Inside a robot's closed electronics bay, one shelf carries the power units, so that they can be wired on the bench and lifted in together; 100 are needed a year. From the shelf's centre, x rearward and y to the right in mm, the bay offers four M4 pillars, 10 mm high above its floor, at (±88, ±173), with a battery's foot at x = -122, the 20 mm high bearer under it at x = -111, the bay's wall at x = 110 and side walls at y = ±201. It holds a contactor (M4 at -55, 85 and 155), a fuse holder (-60, -22 and 52), a 120 W converter that needs cooling (35, 50 and 160), a safety relay (-20 and 70, -5), all with 3 mm feet and M4 x 8 screws, and a circuit board with M3 holes at (±70, -155), (±70, -55), (0, -135) and (0, -75); together about 1 kg, under 3 g shocks.

About 1 kg at 3 g is only 30 N, so strength doesn't set the thickness. The threads do. An M4 x 8 screw passes a 3 mm foot and has 5 mm left; a 4 mm plate gives it more than five turns, and nobody needs to reach underneath with a nut.

I use 5052 aluminium, laser-cut flat and then tapped. It stays bare, because paint under the converter would hinder the heat that flows into the plate.

The plate is 200 x 370 mm with 6 mm corners. That leaves 12 mm beyond the pillar holes' centres and clears the battery and its bearer, the end wall and the side walls, so it drops straight in.

The board stands on six M3 standoffs pressed in from below, in 4.2 mm holes. Two of them sit under the board's inner area and keep it from bending when plugs are pushed in.

The model, in build123d:

```python
"""Rear shelf."""

from build123d import *

CLEAR = {2.5: 2.9, 3: 3.4, 3.5: 4, 4: 4.5, 5: 5.5, 6: 6.6, 8: 9}  # clearance holes
STANDOFF = {3: 4.2, 4: 7.1}
X, Y, Z = Vector(1, 0, 0), Vector(0, 1, 0), Vector(0, 0, 1)
SIDES = (-1, 1)
SHELF, SHELF_THICK, SHELF_SCREW = (200, 370), 4, (88, 173)
POWER_BOARD, POWER_BOARD_AT = (150, 110), (0, -105)
BOARD_HOLE_INSET = 5
BOARD_PROP_INSET = 25
CONTACTOR_AT, CONTACTOR_SCREWS = (-55, 120), [(0, -35), (0, 35)]
FUSE_AT = (-60, 15)
FUSE_SCREWS = [(0, -37), (0, 37)]
CONVERTER_AT = (35, 105)
CONVERTER_SCREWS = [(0, -55), (0, 55)]
RELAY_AT = (25, -5)
RELAY_SCREWS = [(-45, 0), (45, 0)]
UNDER = (Align.CENTER, Align.CENTER, Align.MAX)


def at(point, way=Z, across=None):
    """A place at point whose z looks along way."""
    way = Vector(way).normalized()
    return Plane(point, x_dir=across or (Y if abs(way.X) > 0.5 else X - way * way.X), z_dir=way).location


def spots(points, z=0, way=Z):
    return [at((x, y, z), way) for x, y in points]


def grid_of(x, y):
    return [(i * x, j * y) for i in SIDES for j in SIDES]


def drill(diameter, depth, places):
    """Holes that enter at places and run down their z."""
    with Locations(*places):
        Cylinder(diameter / 2, depth, align=UNDER, mode=Mode.SUBTRACT)


def rounded_box(width, length, radius, height, places, mode=Mode.ADD):
    """A rounded rectangle, extruded from each of places along its z."""
    with BuildSketch(*[Plane(place) for place in places]) as sketch:
        if width == length == 2 * radius:
            Circle(radius)
        elif radius >= min(width, length) / 2:
            SlotOverall(max(width, length), min(width, length), rotation=90 * (length > width))
        else:
            RectangleRounded(width, length, radius)
    for face in sketch.sketch.faces():
        extrude(face, amount=height, mode=mode)


def board_holes(size):
    return grid_of(size[0] / 2 - BOARD_HOLE_INSET, size[1] / 2 - BOARD_HOLE_INSET) + [(0, side * (size[1] / 2 - BOARD_PROP_INSET)) for side in SIDES]


def shifted(points, by):
    return [(x + by[0], y + by[1]) for x, y in points]


REAR_SHELF_SCREWS = shifted(CONTACTOR_SCREWS, CONTACTOR_AT) + shifted(FUSE_SCREWS, FUSE_AT) + shifted(CONVERTER_SCREWS, CONVERTER_AT) + shifted(RELAY_SCREWS, RELAY_AT)
POWER_BOARD_FEET = shifted(board_holes(POWER_BOARD), POWER_BOARD_AT)
screws = REAR_SHELF_SCREWS
feet = POWER_BOARD_FEET

with BuildPart() as shelf:
    rounded_box(*SHELF, 6, SHELF_THICK, [Location()])
    drill(CLEAR[4], SHELF_THICK, spots(grid_of(*SHELF_SCREW), SHELF_THICK))
    drill(4, SHELF_THICK, spots(screws, SHELF_THICK))
    drill(STANDOFF[3], SHELF_THICK, spots(feet, SHELF_THICK))

result = shelf.part
```
